The lid closes a robot's battery box and carries its electronics. X points forward from the drive axle, Y is from the middle line, and Z from the tops of the box walls.

- Walls: M4 nuts at x -180 and 20, y ±78.
- Battery: 6.5 kg, 130 mm wide, top at z -2, front face at x 48. Foam behind pushes it forward, and the lid must stop it there.
- Rear gate: its front face is at x -211.5; one M4 screw at y 0, z 9 must hold it.
- Power board: 86 x 210 mm, centred at x -160; M3 holes at ±38 along and ±22 and ±100 across. It needs 10 mm of air below.
- Computer: 0.65 kg, centred at x -32; M3 holes at ±74 and ±20, at the board's level.
- Motor leads, 7 mm thick, rise at x -100, y ±75.

Ahead of x -112, suspension arms rise past the lid beyond y ±88. 300 a year, indoors.

Everything here hangs on one sheet, so I bend it from 1.9 mm galvanised steel. Zinc is already on it, and standoffs and nuts can be clinched in.

The front end turns down 25 mm with its inner face at x 48, and the battery butts against it. The rear end turns up 16 mm at x -211.5 and holds a clinched M4 nut for the gate. Both lips are 80 mm wide. A clinched M4 nut needs about 7 mm from its centre to the edge of the sheet. The rear lip gives it 7 mm; a lip 15 mm high would leave only 6.

The plan follows what lies on it. It is 170 mm wide over the walls, inside the suspension arms. Under the power board it widens to 214 mm, and that part ends at x -115, before the arms rise. A notch 30 mm long on each side lets the motor lead up.

Twelve M3 standoffs, 12 mm long, carry board and computer at one level. A clinched standoff's length includes the sheet, so these leave 10.1 mm of air below the board; 10 mm ones would leave only 8.1 mm. They are clinched, so the screws of both units are driven from above with the battery in place. Four 4.5 mm holes meet the walls' nuts.

Three holes lie too near a bend: the computer's two front ones, at x 42, end 1.9 mm from it, and the gate nut's 2.4 mm. Bending would pull them out of round, and clinched parts need true holes. So these three are cut as small pilots, and drilled to 4.2 and 5.4 mm after bending. The program draws the finished sheet, with these holes at full size, and without the nut and standoffs that are clinched into it.

CAD program (CadQuery, mm):

```python
"""Battery lid. It carries the power board and the computer."""

import cadquery as cq

THIN = 1.9  # 14 gauge
CLEAR = {3: 3.4, 4: 4.5, 5: 5.5, 6: 6.6, 8: 9}
STANDOFF_D, CLINCH_D = {3: 4.2, 4: 7.1}, {4: 5.4, 6: 8.7}
FLOOR_Z = 34  # top of the bottom plate
BATTERY, BATTERY_X, PAD_T = (256, 130, 104), -80, 8  # it slides out rearward once the dock panel and the gate are off
BUFFER, SQUEEZE = (40, 60, 5), 1.5  # foam on the gate: it presses the battery against the front of the lid
PACK_REAR, PACK_FRONT, PACK_Z = BATTERY_X - BATTERY[0] / 2, BATTERY_X + BATTERY[0] / 2, FLOOR_Z + PAD_T
LID_Z, BOX_Y, LIP_X = PACK_Z + BATTERY[2] + 2, BATTERY[1] / 2 + 3, PACK_REAR + SQUEEZE - BUFFER[2]
GATE_SCREW_Z = LID_Z + 9
BOX_TOPS = [(x, BOX_Y + 10) for x in (-100, 100)]
BOARD = (86, 210, 1.6)
BOARD_X = -160
BOARD_HOLES = [(x, y) for x in (-38, 38) for y in (-100, -22, 22, 100)]
COMPUTER_X = -32
COMPUTER_HOLES = [(x, y) for x in (-74, 74) for y in (-20, 20)]
LEAD_X, LEAD_GAP = -100, 30  # notch in wall and lid, through which a motor lead rises
LID_STANDOFFS = [(at + x, y) for at, spots in ((BOARD_X, BOARD_HOLES), (COMPUTER_X, COMPUTER_HOLES)) for x, y in spots]
LID_SCREWS = [(BATTERY_X + s * x, s * y) for s in (1, -1) for x, y in BOX_TOPS]
LIP_TOP = GATE_SCREW_Z - LID_Z + 7
BEND = 2  # inner radius
OUTER = BEND + THIN


def rounded(x, y, length, width):
    """An upright block with rounded corners, tall enough to span the lid."""
    return cq.Workplane("XY").box(length, width, 60).edges("|Z").fillet(4).translate((x, y, 0))


def holes(d, spots):
    """Cutters for round holes through the lid."""
    return cq.Workplane("XY").pushPoints(spots).circle(d / 2).extrude(30, both=True)


# Folded strip: lip at the rear, flange at the front
strip = (
    cq.Workplane("XZ")
    .moveTo(LIP_X, LIP_TOP)
    .lineTo(LIP_X, OUTER)
    .tangentArcPoint((LIP_X + OUTER, 0), relative=False)
    .lineTo(PACK_FRONT - BEND, 0)
    .tangentArcPoint((PACK_FRONT, -BEND), relative=False)
    .lineTo(PACK_FRONT, -25)
    .lineTo(PACK_FRONT + THIN, -25)
    .lineTo(PACK_FRONT + THIN, -BEND)
    .tangentArcPoint((PACK_FRONT - BEND, THIN), relative=False)
    .lineTo(LIP_X + OUTER, THIN)
    .tangentArcPoint((LIP_X + THIN, OUTER), relative=False)
    .lineTo(LIP_X + THIN, LIP_TOP)
    .close()
    .extrude((BOARD[1] + 4) / 2, both=True)
)

outline = (
    rounded(BATTERY_X, 0, BATTERY[0] + 30, 80)
    .union(rounded(BATTERY_X, 0, 230, 2 * (BOX_Y + 17)))
    .union(rounded(BOARD_X, 0, BOARD[0] + 4, BOARD[1] + 4))
)
for s in (1, -1):
    outline = outline.cut(rounded(LEAD_X, s * (BOX_Y + 16), LEAD_GAP, 40))

lid = strip.intersect(outline)
lid = lid.cut(holes(CLEAR[4], LID_SCREWS))
# The two foremost standoff holes and the gate nut's lie close to a bend: cut as pilots, drilled to size after bending
lid = lid.cut(holes(STANDOFF_D[3], LID_STANDOFFS))
lid = lid.cut(cq.Workplane("YZ").center(0, GATE_SCREW_Z - LID_Z).circle(CLINCH_D[4] / 2).extrude(400, both=True))

result = lid
```
